Needed 3,000 times a year, this block closes the rear of an axial piston pump and leads oil between its valve plate, main ports and control valve. From the joint face and shaft axis, it takes four M12 screws at ±52 mm both ways, two 6 mm dowels 70 mm to either side and 41 mm up, a 4 mm pin for the valve plate 38 mm up, a 42 mm bearing cup seated 9 mm deep, valve plate slots on a 29 mm radius (delivery 124° above, suction 137° below), M20 x 1.5 piston guides 57 mm to either side, and SAE code 61 ports 31 mm behind the joint, facing up (1 inch) and down (1 1/4 inch) at 80 mm. The valve's pad lies 87 mm to one side, with delivery, control and drain ways 31 mm behind the joint at heights of -12, 0 and 20 mm, and four M6 screws 16 mm before and behind them at heights of ±20 mm; delivery peaks at 315 bar, suction reaches 84 l/min, 35 kN parts the joint, depth is limited to 90 mm and any tool to €20,000.

Full delivery pressure and a wide suction passage meet in this one piece. It is sand cast in ductile iron, which is stronger and tougher than grey iron. Behind the 24 mm delivery bore the wall is 7 mm, so 315 bar gives a mean hoop stress of 31.5 x 12 / 7 = 54 MPa.

The suction passage is cored, because a drill cannot make a round port fan out into a long curved slot. At the port its 32 mm bore carries 84 l/min at about 1.7 m/s.

Behind a milled delivery slot, the pressure passages are straight drillings. An 8 mm riser runs on down from the delivery port. One way from the valve pad meets it at -12 mm, and another from the opposite side meets it at the axis and feeds that side's guide. The second way's outer end takes an M8 plug.

The joint, pad and port faces carry 2.5 mm of stock for machining. A 3 x 2 mm groove in the joint face holds the case's O-ring outside the guides.

The part in CadQuery (millimetres):

```python
"""Port block."""

from math import cos, radians, sin, tan
import cadquery as cq

AXIS_HEIGHT = 80
SEAM_X = 140
PORT_X = 31  # ports and control valve, from the seam
DRAFT, STOCK = 1.5, 2.5  # of the castings
JOINT_OUTLINE = [(86, 0), (85, 35), (47, 75)]
CASE_SCREWS = [(y, z) for y in (-52, 52) for z in (-52, 52)]
DOWELS = [(-70, 41), (70, 41)]
DOWEL_D = 6
DOWEL_DEPTH = 9
PIN_GRIP = 0.02
REAR_BEARING, REAR_BEARING_X = (20, 42, 15, 12), 149
REAR_CUP_SEAT = REAR_BEARING[1] - 0.03
KIDNEY_R = 29
KIDNEY_W = 6
SUCTION_SLOT, PRESSURE_SLOTS = (202, 137), [(35 + 29 * k, 8) for k in range(5)]  # start and sweep, from +y
PLATE_PIN_R, PLATE_PIN_D, PLATE_PIN_DEPTH = 38, 4, 7
ARM_Y = 57
GUIDE_M = 20
GUIDE_THREAD = 18
FEED_D = 5
BLOCK_T, SCREW_SEAT, BOSS_HALF = 20, 17, 39
WAIST = [(41, -8), (54, -16), (54, -48), (70, -60), (70, 62), (50, 48), (50, 15), (41, 9)]  # (x, z)
PRESSURE_PORT, PRESSURE_BOSS = (24, 26.2, 52.4, 62), (52, 62)  # 1 inch
SUCTION_PORT, SUCTION_BOSS = (32, 30.2, 58.7, 20), (58, 64)  # 1 1/4 inch
PORT_M, PORT_THREAD, PORT_DRILL = 10, 17, 22
PRESSURE_SPAN = (PRESSURE_SLOTS[0][0], sum(PRESSURE_SLOTS[-1]) - PRESSURE_SLOTS[0][0])
GALLERIES = [(SUCTION_SLOT, 0, 14), (PRESSURE_SPAN, 0, 23), ((60, 60), 23, 29)]  # slot, from and to depth
INLET_FLARE = [(-66, PORT_X, 13.5, 13.5), (-61, PORT_X, 17.5, 17.5), (-40, 29.5, 19, 25), (-26, 29.5, 19, 25)]  # cored: z, middle and half axes of its sections
INLET_R, INLET_W, INLET_ARC, INLET_X = 34, 17, (228, 312), (7, 24)  # the cored kidney behind the suction gallery
RING_PATH = [(78.5, 0), (78.5, 19), (26, 58.5)]
RING_GROOVE = (3, 2)
VALVE_Y, BIAS_PLUG_Y, RISER_D, RISER_END = -87, 72, 8, -15
RIBS = [(VALVE_Y - STOCK - 1.5, -63, 54, 33), (-67, -30, PORT_X + 8, 28), (30, BIAS_PLUG_Y + 3, PORT_X + 8, 16)]  # from y, to y, height, half width
VALVE_SCREWS = [(x, z) for x in (-16, 16) for z in (-20, 20)]
VALVE_M = 6
FEED_Z = -12
CONTROL_Z = 0
TANK_Z = 20
WAY_D = 4.5
PLUG_M = 8
PLUG_SEAT_D = 14
FINE = 1.5  # pitch of the guide threads


def outline(quarter, corner, x=0):
    """A quarter outline (y, z) mirrored both ways, with round corners."""
    half = quarter + [(-u, v) for u, v in quarter[::-1]]
    points = half + [(u, -v) for u, v in half[::-1] if v]
    wire = cq.Wire.makePolygon([cq.Vector(x, u, v) for u, v in points], close=True)
    return wire.fillet2D(corner, [v for v in wire.Vertices() if abs(v.Z) > 1])


def kidney(radius, width, start, sweep, x0, x1):
    """A round-ended arc slot about the x axis, from x0 to x1."""
    def at(r, angle):
        return r * cos(radians(angle)), r * sin(radians(angle))

    inner, outer = radius - width / 2, radius + width / 2
    middle, end = start + sweep / 2, start + sweep
    return (
        cq.Workplane("YZ", origin=(x0, 0, 0))
        .moveTo(*at(inner, start))
        .threePointArc(at(inner, middle), at(inner, end))
        .tangentArcPoint(at(outer, end), relative=False)
        .threePointArc(at(outer, middle), at(outer, start))
        .tangentArcPoint(at(inner, start), relative=False)
        .close()
        .extrude(x1 - x0)
    )


def drilled(d, depth):
    """A blind hole with the drill's point, down from z = 0."""
    return (
        cq.Workplane("XZ")
        .polyline([(0, 0), (d / 2, 0), (d / 2, -depth), (0, -depth - 0.18 * d)])
        .close()
        .revolve(360, (0, 0), (0, 1))
    )


def tapped(m, pitch, thread, depth):
    return drilled(m - pitch, depth).union(cq.Workplane("XY").circle(m / 2).extrude(-thread))


def placed(tool, normal, *origins):
    """Copies of a tool at the origins, on faces that look along the normal."""
    return cq.Compound.makeCompound(
        [tool.val().moved(cq.Location(cq.Plane(origin, normal=normal))) for origin in origins]
    )


def draft_face(piece, origin, normal):
    """Trims a piece to a face that falls away from the parting, towards +x."""
    slope = cq.Vector(*normal) + cq.Vector(tan(radians(DRAFT)), 0, 0)
    return piece.cut(cq.Workplane(cq.Plane(origin, normal=slope)).rect(300, 300).extrude(20))


def seam(joined, *pieces):
    """The edges along which the joined pieces meet."""
    own = cq.Compound.makeCompound([e for piece in pieces for e in piece.edges().vals()])

    def is_seam(edge):
        middle = edge.positionAt(0.5)
        return middle.x > 0 and cq.Vertex.makeVertex(*middle.toTuple()).distance(own) > 0.001

    return joined.edges().filter(is_seam)


def port_block_casting():
    block = (
        cq.Workplane("YZ", origin=(-STOCK, 0, 0))
        .newObject([outline(JOINT_OUTLINE, 12, -STOCK)])
        .toPending()
        .extrude(BLOCK_T + STOCK, taper=DRAFT)
        .faces(">X")
        .edges()
        .fillet(3)
    )
    waist = (
        cq.Workplane("XZ")
        .polyline(WAIST)
        .close()
        .extrude(BOSS_HALF, both=True)
        .edges("|Y")
        .filter(lambda e: e.Center().x < 60)
        .fillet(5)
    )
    for (corner, crown), side in ((PRESSURE_BOSS, 1), (SUCTION_BOSS, -1)):
        y = BOSS_HALF - (corner + STOCK) * tan(radians(DRAFT))
        boss = (
            cq.Workplane("XY")
            .moveTo(corner, y)
            .lineTo(-STOCK, BOSS_HALF)
            .lineTo(-STOCK, -BOSS_HALF)
            .lineTo(corner, -y)
            .threePointArc((crown, 0), (corner, y))
            .close()
            .extrude(side * (AXIS_HEIGHT + 2 * STOCK))
            .edges("|Z")
            .edges(">X")
            .fillet(7)
        )
        boss = draft_face(boss, (-STOCK, 0, side * (AXIS_HEIGHT + STOCK + 1.5)), (0, 0, side))
        block = block.union(boss.cut(waist))
    block = (
        block.edges()
        .filter(lambda e: abs(e.Center().x - BLOCK_T) < 0.01 and abs(e.Center().y) < BOSS_HALF)
        .fillet(3)
    )
    for y0, y1, height, half in RIBS:
        narrow = half - height * tan(radians(DRAFT))
        rib = (
            cq.Workplane("XZ", origin=(0, y1 + 1, 0))
            .polyline([(-STOCK, -half), (height, -narrow), (height, narrow), (-STOCK, half)])
            .close()
            .extrude(y1 - y0 + 2)
            .edges("|Y")
            .edges(">X")
            .fillet(6)
        )
        rib = draft_face(rib, (-STOCK, y0, 0), (0, -1, 0))
        rib = draft_face(rib, (-STOCK, y1, 0), (0, 1, 0))
        block = seam(block.union(rib), block, rib).fillet(2)
    return block


def inlet():
    """The cored suction passage, which flares from the port into a kidney behind the valve plate."""
    pocket = (
        kidney(INLET_R, INLET_W, INLET_ARC[0], INLET_ARC[1] - INLET_ARC[0], *INLET_X)
        .faces("|X")
        .edges()
        .fillet(3)
    )
    sections = [
        cq.Wire.makeEllipse(along, across, cq.Vector(x, 0, z), cq.Vector(0, 0, 1), cq.Vector(1, 0, 0))
        for z, x, along, across in [(-AXIS_HEIGHT - 2 * STOCK, *INLET_FLARE[0][1:]), *INLET_FLARE]
    ]
    passage = cq.Workplane(obj=cq.Solid.makeLoft(sections, True)).clean()
    return passage.faces(">Z").edges().fillet(4).union(pocket)


def port_bolts(port):
    return [(PORT_X + i * port[1] / 2, k * port[2] / 2) for i in (-1, 1) for k in (-1, 1)]


def ring_groove():
    path = outline(RING_PATH, 14)
    sides = [wire for k in (1, -1) for wire in path.offset2D(k * RING_GROOVE[0] / 2)]
    return cq.Workplane("YZ").newObject(sides).toPending().extrude(RING_GROOVE[1])


CUP_DEPTH, SHAFT_ROOM = REAR_BEARING_X - SEAM_X, (36, 12)
FACE_WAYS = [(-ARM_Y, CONTROL_Z), (ARM_Y, CONTROL_Z), (-ARM_Y, TANK_Z)]
PAD_WAYS = [(FEED_Z, -VALVE_Y), (CONTROL_Z, -VALVE_Y - ARM_Y), (TANK_Z, -VALVE_Y - ARM_Y)]


def inward(tool, *places):
    """Copies of a tool that go into the joint face."""
    return placed(tool, (-1, 0, 0), *[(0, y, z) for y, z in places])


# joint, valve pad and both ports are faced
block = port_block_casting().intersect(
    cq.Workplane("XY", origin=(0, VALVE_Y, 0)).box(100, 200, 2 * AXIS_HEIGHT, centered=(False, False, True))
)
block = block.cut(inlet()).cut(ring_groove())
for slot, _, depth in GALLERIES:
    block = block.cut(kidney(KIDNEY_R, KIDNEY_W, *slot, 0, depth))
block = block.cut(cq.Workplane("YZ").circle(SHAFT_ROOM[0] / 2).extrude(SHAFT_ROOM[1]))
block = block.cut(cq.Workplane("YZ").circle(REAR_CUP_SEAT / 2).extrude(CUP_DEPTH))
block = (
    block.copyWorkplane(cq.Workplane("YZ", origin=(BLOCK_T, 0, 0)))
    .pushPoints(CASE_SCREWS)
    .cboreHole(2 * 6.75, 2 * 10, BLOCK_T - SCREW_SEAT)
)
block = block.cut(inward(drilled(DOWEL_D - PIN_GRIP, DOWEL_DEPTH), *DOWELS))
block = block.cut(inward(drilled(PLATE_PIN_D - PIN_GRIP, PLATE_PIN_DEPTH), (0, PLATE_PIN_R)))
block = block.cut(inward(tapped(GUIDE_M, FINE, GUIDE_THREAD + 2.5, GUIDE_THREAD + 5), *FACE_WAYS[:2]))
block = block.cut(inward(drilled(FEED_D, PORT_X + 2), *FACE_WAYS))
for port, side in ((PRESSURE_PORT, 1), (SUCTION_PORT, -1)):
    face_z = side * AXIS_HEIGHT
    block = block.cut(
        cq.Workplane("XY", origin=(PORT_X, 0, face_z)).circle(port[0] / 2).extrude(-side * port[3])
    )
    bolts = [(x, y, face_z) for x, y in port_bolts(port)]
    block = block.cut(placed(tapped(PORT_M, 1.5, PORT_THREAD, PORT_DRILL), (0, 0, side), *bolts))
block = block.cut(drilled(RISER_D, AXIS_HEIGHT - RISER_END).translate((PORT_X, 0, AXIS_HEIGHT)))
for z, depth in PAD_WAYS:
    block = block.cut(placed(drilled(WAY_D, depth), (0, -1, 0), (PORT_X, VALVE_Y, z)))
valve_screws = [(PORT_X + x, VALVE_Y, z) for x, z in VALVE_SCREWS]
block = block.cut(placed(tapped(VALVE_M, 1, 15, 18), (0, -1, 0), *valve_screws))
spot_face = cq.Workplane("XY").circle(PLUG_SEAT_D / 2).extrude(3)
for tool in (spot_face, drilled(WAY_D, BIAS_PLUG_Y), tapped(PLUG_M, 1, 9.5, 11)):
    block = block.cut(placed(tool, (0, 1, 0), (PORT_X, BIAS_PLUG_Y, 0)))

result = block
```
